A drone lands on two parallel skids, and a cross tube between them stops the legs from spreading. Design the joint between skid and cross tube.

- The skid is an 8 mm tube that runs straight through the joint. Origin on its axis.
- The cross tube is also 8 mm. It meets the skid at right angles, in the same plane, and its end stops 6 mm from the skid's axis.
- A hard landing on one skid pulls the cross tube outward with about 40 N.
- Neither tube may be drilled; both are thin-walled.
- The skid is slid in from its end during assembly.
- Ground below is 12 mm from the skid's axis, and it's often wet grass.
- 8,000 a year.

Landing pulls the joint apart, so a clip open on one side could spread and let go. I close the eye all round the skid and glue both tubes.

The eye is 18 mm long and 12 mm across, with 2 mm walls. That stays 6 mm off the ground. Its bore is narrowest in the middle, 0.03 mm a side over the tube, and widens both ways for draft, with a cone at each end to start the skid.

The socket is 11.6 mm across and reaches 25 mm from the skid's axis. Its floor at 6 mm stops the cross tube and leaves nearly 2 mm of wall to the skid. The tube sits 19 mm deep, so the glue works over π × 8 × 19 = 478 mm², at less than 0.1 MPa. Such a low stress allows plain PA6, which is tough in knocks. The mould parts on the middle plane, and one slide cores the socket.

The part in build123d (millimetres):

```python
"""Tee. Closed round a skid, since landing pulls on the spreader. That is glued into its socket, toward -x."""

from build123d import *

DRAFT = 0.75  # degrees, on the mouldings
LEAD_IN = 0.3
SKID_D = 8
EYE_WALL = 2
EYE_PLAY = 0.03
TEE_L, TEE_SOCKET_D, TEE_REACH, TEE_FLOOR = 18, 11.6, 25, 6
TEE_BORE = (SKID_D / 2 + 0.02, SKID_D / 2 + 0.19)  # radius at the floor and at the mouth
UP = (Align.CENTER, Align.CENTER, Align.MIN)
DOWN = (Align.CENTER, Align.CENTER, Align.MAX)


def skid_eye(length):
    """A hub round the skid along z, and its bore, which widens both ways from the middle."""
    with BuildPart() as hub:
        with BuildSketch():
            Circle(SKID_D / 2 + EYE_WALL)
        extrude(amount=length / 2, both=True, taper=DRAFT)
    with BuildPart() as bore:
        with BuildSketch():
            Circle(SKID_D / 2 + EYE_PLAY)
        extrude(amount=length / 2, taper=-DRAFT)
        with Locations((0, 0, length / 2)):
            Cone(SKID_D / 2, SKID_D / 2 + 2 * LEAD_IN, 2 * LEAD_IN, align=DOWN)
        mirror(about=Plane.XY)
    return hub.part, bore.part


hub, bore = skid_eye(TEE_L)
with BuildPart() as tee:
    add(hub, rotation=(90, 0, 0))
    with BuildSketch():
        Polygon((0, 0), (0, TEE_SOCKET_D / 2), (0.2 - TEE_REACH, TEE_SOCKET_D / 2), (-TEE_REACH, 0), align=None)
    revolve(axis=Axis.X)
    add(bore, rotation=(90, 0, 0), mode=Mode.SUBTRACT)
    with Locations((-TEE_FLOOR, 0)):
        Cone(*TEE_BORE, TEE_REACH - TEE_FLOOR, rotation=(0, -90, 0), align=UP, mode=Mode.SUBTRACT)

result = tee.part
```
